- Job: the pin on which one eye of a spring damper turns, on a suspension arm.
- The arm is a 12 mm plate of structural steel with a 16.3 mm hole for this pin. Its outer face is the datum.
- The damper's eye has a 12.1 mm bore and is 11.8 wide. Its middle must run 8 mm outboard of the datum, and it must not rub on the plate.
- The damper has to come off on site with simple tools.
- It pushes across the pin with up to 1,870 N; allow twice that for knocks. The eye rocks by a few degrees all the time the robot drives.
- The arm is painted, but the eye's bearing surface must stay bare, in mud and dirty water.
- We need 800 a year.

Because the running surface stays bare in dirty water, the pin is 304 stainless. It is turned from bar in one piece and welded into the arm with 309L wire, which joins stainless to structural steel.

A 16 mm shank, 10 mm long, fits the plate's hole. A 20 mm collar then holds the eye 2 mm off the plate, which puts its middle at 8, within the eye's slight end play. The pin itself is 12 mm. With a doubled load of 3,740 N acting 6 mm from the collar, its root sees 22,400 N mm / 170 mm³ = 132 MPa, below the yield of 304.

Just beyond the eye lies a groove 11.5 mm across and 1.1 wide for a standard 12 mm circlip. Pliers are then all it takes to free the damper. The chamfered end leads the eye on.

CAD program (build123d, mm):

```python
"""Crank pin."""

from build123d import *

ARM_T = 12
DAMPER_EYE_W = 12  # the room for the eye, with its end play
PIN_D, PIN_SHANK, PIN_COLLAR = 12, 16, 2  # the pin is stainless, and is welded in with 309L wire


def half_section(*corners):
    """The half section of a turned piece, from its corners (diameter, z) or (diameter, z, chamfer)."""
    spots, points = [Vector(c[0] / 2, 0, c[1]) for c in corners], []
    for i, (corner, spot) in enumerate(zip(corners, spots)):
        neighbours = (spots[i - 1], spots[(i + 1) % len(spots)])
        points += [spot + (other - spot).normalized() * corner[2] for other in neighbours] if len(corner) > 2 else [spot]
    return Face(Wire.make_polygon(points))


plate = ARM_T
collar_d = 20
collar = PIN_COLLAR

clip, groove = collar + DAMPER_EYE_W, PIN_D - 0.5
with BuildPart() as pin:
    revolve(half_section((0, 2 - plate), (PIN_SHANK, 2 - plate, 1), (PIN_SHANK, 0), (collar_d, 0), (collar_d, collar, 0.3), (PIN_D, collar), (PIN_D, clip), (groove, clip), (groove, clip + 1.1),
                         (PIN_D, clip + 1.1), (PIN_D, clip + 4, 1), (0, clip + 4)), Axis.Z)

result = pin.part
```
